Bead that rebounds from the work in a wet blast cabinet also hits the ceiling. The strip of steel roof behind the rear rib needs protection that stays up by itself for years, in spray at 40 °C.

Dimensions in mm, from the middle of the rear wall's inner face; x toward the door, y forward.
- The roof's underside is flat here, with no fixings standing out of it.
- The rib's rear face is at y 377, and the side walls are at x ±747.
- A vent baffle fills the left rear corner from x −735 to −485, out to y 100.
- A square post stands in the right rear corner from x 707 to 747, out to y 40.
- Walls, rib and post are welded to the roof, and the baffle ends against it. The protection must lie flat beside them all.
- It is fitted from below, by hand, through the door opening.
- Yearly need: 40.

Natural rubber takes the rebounding bead by giving way, where a coating on steel would be worn off. A sheet 6 mm thick is flexible enough to pass the door opening and be pressed up against the roof by hand.

It is one flat piece, 1,464 x 373 mm, cut from sheet and bonded. It stops 2 mm short of the rear wall, rib, baffle and post, and 15 mm short of the side walls. If an edge rode up on a weld, the bond would start to peel there, and overhead the weight would help it along.

Two corners are cut out, 249 x 100 mm for the baffle and 27 x 40 mm for the post. That way it can be laid after both have been welded in.

The weight is no trouble for glue over the whole face: 0.52 m² x 6 mm at about 1.05 kg/L is 3.3 kg, or 62 N on each square metre. No screws through the roof are needed, and so there are no holes to leak.

CAD program (CadQuery, mm):

```python
"""Rear roof lining. Here y runs back from the cabinet's front, so the rear wall's inner face is at y = 1497; z = 0 is the lining's underside."""

import cadquery as cq

WIDTH, DEPTH = 1500, 1500
HALF = WIDTH / 2
SHEET = 3
LINING = 6
LINING_GAP = 2
ROOF_RIB, ROOF_RIB_Y, ROOF_LINING_IN = 40, (365, 1100), 18
VENT_X = -610
BAFFLE_W = 250
BAFFLE_D = 100
HINGE_POST = 40

x, rear = HALF - ROOF_LINING_IN, DEPTH - SHEET - LINING_GAP
front = ROOF_RIB_Y[1] + ROOF_RIB / 2 + LINING_GAP
baffle_x = VENT_X + BAFFLE_W / 2 + LINING_GAP
post_x = HALF - SHEET - HINGE_POST - LINING_GAP

lining = (
    cq.Workplane("XY")
    .polyline([
        (-x, front),
        (x, front),
        (x, rear - HINGE_POST),
        (post_x, rear - HINGE_POST),
        (post_x, rear),
        (baffle_x, rear),
        (baffle_x, rear - BAFFLE_D),
        (-x, rear - BAFFLE_D),
    ])
    .close()
    .extrude(LINING)
)

result = lining
```
